Technicians pull a supply out of its bay by this grip, with up to 150 N straight forward at its middle. Datum: x back from the front panel, y from the right side, z from the underside.

It is fixed to two steel seats with tapped M3 holes that face forward: one at x -5.5, screw y 36.7; the other at x -9.5, screw y 80.2; both screws at z 14.7. It may reach forward to x -40. On the right a mains plug occupies everything up to y 31.3; on the left the case ends at y 86.3. Between the seats a 40 mm fan, centred at y 62.8, z 20, blows forward and must stay largely free. Its screw washers, 7 mm across, sit at y 46.8 and 78.8, z 4 and 36, with heads out to x -10.6. Two fingers must fit behind the grip. Warm exhaust air passes over it, and it must be flame-retardant. Quantity: 60,000 a year.

I choose a fixed loop, injection moulded in PA6-GF30 V0: stiff, insulating and one piece. It reaches x -35 and spans y 32.5 to 85, which leaves an opening 35.5 wide for two fingers.

The bar is 8.5 deep and only 5 high, so it hides little of the fan. Pockets 1.3 deep above and below leave a 2.4 web and 1.2 rims, for even walls. As a simple beam over 44 mm it carries 150 x 44 / 4 = 1,650 N·mm, or 34 MPa.

The screws lie lower than the bar, so a foot 3 mm thick hangs under each leg. It bends at the screw hole: 75 x 5.8 / 7.65 = 57 MPa, the highest stress in the part. The feet end at z 9.5, 2 mm above the fan's lower washers.

The mould parts at mid-height with 1.5 degrees of draft on the loop. Two side pins core the 3.4 mm screw holes.

The model, in FreeCAD:

```python
"""Handle."""

import math

import FreeCAD as App
import Part
from FreeCAD import Vector

NOSE_X = -5.5
NOSE_Y = 32.5
NOSE_MID = 36.7
HANDLE_X, HANDLE_Y, HANDLE_Z = -35, (NOSE_Y, 85), 20.5
HANDLE_W, HANDLE_T, HANDLE_R = 8.5, 5, 15.5
POCKET, RIM, RIB, RIB_PITCH, LEG_RIB = 1.3, 1.2, 1.2, 9, -18.3
FOOT_T, FOOT_Z, FOOT_SCREW_Z, FOOT_HOLE_D = 3, 9.5, 14.7, 3.4
FAR_EAR_X = -9.5
FEET = [(NOSE_X, NOSE_MID), (FAR_EAR_X, 80.2)]  # x of the seat, y of the screw
DRAFT = 1.5

y, corner = sum(HANDLE_Y) / 2, HANDLE_X + HANDLE_R
corner_low, corner_high = HANDLE_Y[0] + HANDLE_R, HANDLE_Y[1] - HANDLE_R
legs = (HANDLE_Y[0], HANDLE_Y[1] - HANDLE_W)


def handle_outline(inset, z):
    """The loop in plan, drawn in from its edges."""
    left, low, high = HANDLE_X + inset, HANDLE_Y[0] + inset, HANDLE_Y[1] - inset
    width = HANDLE_W - 2 * inset
    near_end, far_end = [seat - (FOOT_T + 0.6) for seat, _ in FEET]
    outer = (corner - left) * math.sqrt(0.5)
    inner = (corner - left - width) * math.sqrt(0.5)

    def line(x1, y1, x2, y2):
        return Part.LineSegment(Vector(x1, y1, z), Vector(x2, y2, z)).toShape()

    def arc(x1, y1, xm, ym, x2, y2):
        return Part.Arc(Vector(x1, y1, z), Vector(xm, ym, z), Vector(x2, y2, z)).toShape()

    return Part.Wire([
        line(near_end, low, near_end, low + width),
        line(near_end, low + width, corner, low + width),
        arc(corner, low + width, corner - inner, corner_low - inner, left + width, corner_low),
        line(left + width, corner_low, left + width, corner_high),
        arc(left + width, corner_high, corner - inner, corner_high + inner, corner, high - width),
        line(corner, high - width, far_end, high - width),
        line(far_end, high - width, far_end, high),
        line(far_end, high, corner, high),
        arc(corner, high, corner - outer, corner_high + outer, left, corner_high),
        line(left, corner_high, left, corner_low),
        arc(left, corner_low, corner - outer, corner_low - outer, corner, low),
        line(corner, low, near_end, low),
    ])


def hanging_wedge(x_top, y_top, x_tip, y_tip, depth):
    """A block hung from the middle of the handle, with its own size at the tip."""
    wedge = Part.makeWedge(
        x_top[0], 0, y_top[0], y_tip[0], x_tip[0],
        x_top[1], depth, y_top[1], y_tip[1], x_tip[1],
    )
    wedge.Placement = App.Placement(
        Vector(0, 0, HANDLE_Z), App.Rotation(Vector(1, 0, 0), -90)
    )
    return wedge


# the long side and its two corners, widest at mid height
half = HANDLE_T / 2
draft = half * math.tan(math.radians(DRAFT))
right = HANDLE_X + HANDLE_W
section = Part.Face(Part.makePolygon([
    Vector(px, corner_low, pz)
    for px, pz in (
        (HANDLE_X, HANDLE_Z),
        (HANDLE_X + draft, HANDLE_Z + half),
        (right - draft, HANDLE_Z + half),
        (right, HANDLE_Z),
        (right - draft, HANDLE_Z - half),
        (HANDLE_X + draft, HANDLE_Z - half),
        (HANDLE_X, HANDLE_Z),
    )
]))
length = Vector(0, corner_high - corner_low, 0)
side = section.extrude(length)
parts = [
    section.revolve(Vector(corner, corner_low, 0), Vector(0, 0, 1), 90),
    section.translated(length).revolve(
        Vector(corner, corner_high, 0), Vector(0, 0, -1), 90
    ),
]

# the legs, drafted at their ends too; the upper half is the lower one turned over
for (seat, _), leg in zip(FEET, legs):
    lower = hanging_wedge(
        (corner, seat),
        (leg, leg + HANDLE_W),
        (corner, seat - draft),
        (leg + draft, leg + HANDLE_W - draft),
        half,
    )
    upper = lower.rotated(Vector(0, leg + HANDLE_W / 2, HANDLE_Z), Vector(1, 0, 0), 180)
    parts += [lower, upper]

handle = side.multiFuse(parts).removeSplitter().Solids[0]
rim_edges = [
    edge
    for edge in handle.Edges
    if all(abs(abs(v.Z - HANDLE_Z) - half) < 1e-5 for v in edge.Vertexes)
]
handle = handle.makeFillet(0.5, rim_edges)

# pockets between ribs, above and below
for z in (HANDLE_Z + HANDLE_T / 2 - POCKET, HANDLE_Z - HANDLE_T / 2):
    ribs = [
        Part.makeBox(
            2 * HANDLE_W,
            RIB,
            POCKET,
            Vector(HANDLE_X - HANDLE_W, y + i * RIB_PITCH - RIB / 2, z),
        )
        for i in (-1, 0, 1)
    ]
    for rib_x, rib_y, angle in (
        (corner, corner_low, 225),
        (corner, corner_high, 135),
        (LEG_RIB, corner_low, 270),
    ):
        rib = Part.makeBox(HANDLE_R, RIB, POCKET, Vector(0, -RIB / 2, 0))
        rib.rotate(Vector(0, 0, 0), Vector(0, 0, 1), angle)
        rib.translate(Vector(rib_x, rib_y, z))
        ribs.append(rib)
    pocket = Part.Face(handle_outline(RIM, z)).extrude(Vector(0, 0, POCKET))
    for rib in ribs:
        pocket = pocket.cut(rib)
    handle = handle.cut(pocket)

# a foot hangs under each leg
foot_h = HANDLE_Z - FOOT_Z
foot_draft = foot_h * math.tan(math.radians(0.6))
for (seat, screw), leg in zip(FEET, legs):
    back = seat - (FOOT_T + 0.1)
    foot = hanging_wedge(
        (back, seat),
        (leg, leg + HANDLE_W),
        (back + foot_draft, seat - foot_draft),
        (leg + foot_draft, leg + HANDLE_W - foot_draft),
        foot_h,
    )
    screw_hole = Part.makeCylinder(
        FOOT_HOLE_D / 2,
        FOOT_T + 0.2,
        Vector(seat, screw, FOOT_SCREW_Z),
        Vector(-1, 0, 0),
    )
    handle = handle.fuse(foot).cut(screw_hole)

result = handle.removeSplitter()
Part.show(result)
```
